Last piece of a robot arm: it joins the wrist to whatever tool the user fits, and gives that tool power.

Datum: the face toward the wrist; the tool's face lies 30.2 mm beyond.
- Wrist: a spigot 73.94 mm in diameter enters 9.5 mm deep, with six radial M3 threads 5 mm from the face. The wrist's necks are 84 mm across; its collar at the datum is 80 mm, and a rubber seal ring round that collar bears on the datum face and covers the seam.
- Tool face to ISO 9409-1-50-4-M6: 63 mm across, four M6 on a 50 mm circle, 31.5 mm recess, 6 mm dowel hole 25 mm from the centre.
- An M8 panel socket points sideways, 15.5 mm from the datum, needing a flat seat 12 mm wide.
- A fuse, 8.5 x 4 x 8 mm, and three leads must fit inside.

Carries 10 kg; the wrist turns it with up to 56 N m. No rain may get into the wrist, even with no tool fitted. Two a year.

Almost everything here is round, so it is turned from 6061 bar; only the socket's seat is milled.

The wrist side is a 74 mm socket, 10 mm deep, with six countersunk M3 screws through its wall. At 56 N m each takes 56 / (6 x 0.037 m) = 250 N, about 50 MPa in shear, and the heads stay flush with the skin.

Behind that socket a room 36 mm across holds fuse and leads. The 31.5 mm recess comes 6 mm deep from the other side, and I leave a closed floor of 2.7 mm between them. A through bore would be easier to turn, but rain would run in whenever the tool is off.

The M6 threads are 13 mm deep and blind, in the solid ring outside the room, so they let no water through either. The six M3 holes would: they open into the socket, and past a bare countersunk head water can creep through the 0.03 mm gap round the spigot into the wrist. So I have each head bedded in neutral-cure silicone, which doesn't attack aluminium: a bead goes round each countersink before its screw is driven, and a fresh one whenever the flange has been off. The panel socket's seat is cut 1 mm into the 84 mm skin. Anodised against weather.

CAD program (CadQuery, mm):

```python
"""Tool flange."""

import math
import cadquery as cq

PITCH = {3: 0.5, 4: 0.7, 5: 0.8, 6: 1, 8: 1.25, 10: 1.5, 12: 1.75}
CLEAR = {3: 3.4, 4: 4.5, 5: 5.5, 6: 6.6, 8: 9, 10: 11, 12: 13.5}
LEAD = 0.5


def ring(pcd, count, start=0):
    return [(pcd / 2 * math.cos(a), pcd / 2 * math.sin(a)) for a in (math.radians(start + 360 * k / count) for k in range(count))]


def tan(degrees):
    return math.tan(math.radians(degrees))


TOOL_L = 92.2
TOOL_D, TOOL_BOLTS, TOOL_RECESS, TOOL_DOWEL = 63, ring(50, 4, 45), 31.5, 25  # ISO 9409-1-50-4-M6
TOOL_STUD_D = 8
TOOL_PORT_Y = -41
TOOL_PORT_Z = -15.5
TOOL_SPOT = 12
TOOL_ROOM_D = 36
TOOL_ROOM_Z = -21.5

NECK_D, OUT, SOCKET, SCREW_M = 84, 62, 10, 3
SOCKET_D = NECK_D - 10


def section(points):
    """A round piece from half its section (radius, z)."""
    return cq.Workplane("XZ").polyline(points).close().revolve(360, (0, 0), (0, 1))


def tapped(m, depth):
    """Blind threads: the tap drill goes two pitches deeper and ends in its point."""
    core, deep = (m - PITCH[m]) / 2, depth + 2 * PITCH[m]
    return section([(0, 0), (m / 2, 0), (m / 2, depth), (core, depth), (core, deep), (0, deep + core / tan(59))])


def reamed(d, depth):
    """Blind holes that end in the drill's point."""
    return section([(0, 0), (d / 2, 0), (d / 2, depth), (0, depth + d / 2 / tan(59))])


def countersunk(m, depth, r):
    """A screw hole along x, sunk into a wall of outer radius r."""
    clear = CLEAR[m] / 2
    return (
        cq.Workplane("XY")
        .polyline([(r + 1, 0), (r + 1, 1.12 * m + 1), (r + clear - 1.12 * m, clear), (r - depth, clear), (r - depth, 0)])
        .close()
        .revolve(360, (0, 0), (1, 0))
    )


TOOL_H = TOOL_L - OUT
TOOL_SECTION = [(0, -TOOL_H + 6), (TOOL_RECESS / 2, -TOOL_H + 6), (TOOL_RECESS / 2, LEAD - TOOL_H), (TOOL_RECESS / 2 + LEAD, -TOOL_H), (TOOL_D / 2 - LEAD, -TOOL_H), (TOOL_D / 2, LEAD - TOOL_H), (TOOL_D / 2, 5 - TOOL_H),
                (NECK_D / 2 - 3, 5 - TOOL_H), (NECK_D / 2, 8 - TOOL_H), (NECK_D / 2, 0), (SOCKET_D / 2 + LEAD, 0), (SOCKET_D / 2, -LEAD), (SOCKET_D / 2, -SOCKET),
                (TOOL_ROOM_D / 2, -SOCKET), (TOOL_ROOM_D / 2, TOOL_ROOM_Z), (0, TOOL_ROOM_Z)]

flange = section(TOOL_SECTION)

# its screws' heads are bedded in silicone, to keep rain out of the wrist
screw = countersunk(SCREW_M, 10, NECK_D / 2).translate((0, 0, -SOCKET / 2))
for k in range(6):
    flange = flange.cut(screw.rotate((0, 0, 0), (0, 0, 1), 60 * k))

bolt = tapped(6, 13)
for x, y in TOOL_BOLTS:
    flange = flange.cut(bolt.translate((x, y, -TOOL_H)))
flange = flange.cut(reamed(6, 9).translate((0, TOOL_DOWEL, -TOOL_H)))

port = cq.Workplane("XZ", origin=(0, TOOL_PORT_Y, TOOL_PORT_Z))
flange = flange.cut(port.circle(TOOL_SPOT / 2).extrude(2))
port = cq.Workplane("XZ", origin=(0, TOOL_PORT_Y, TOOL_PORT_Z))
flange = flange.cut(port.circle(TOOL_STUD_D / 2).extrude(TOOL_PORT_Y + 15))

result = flange
```
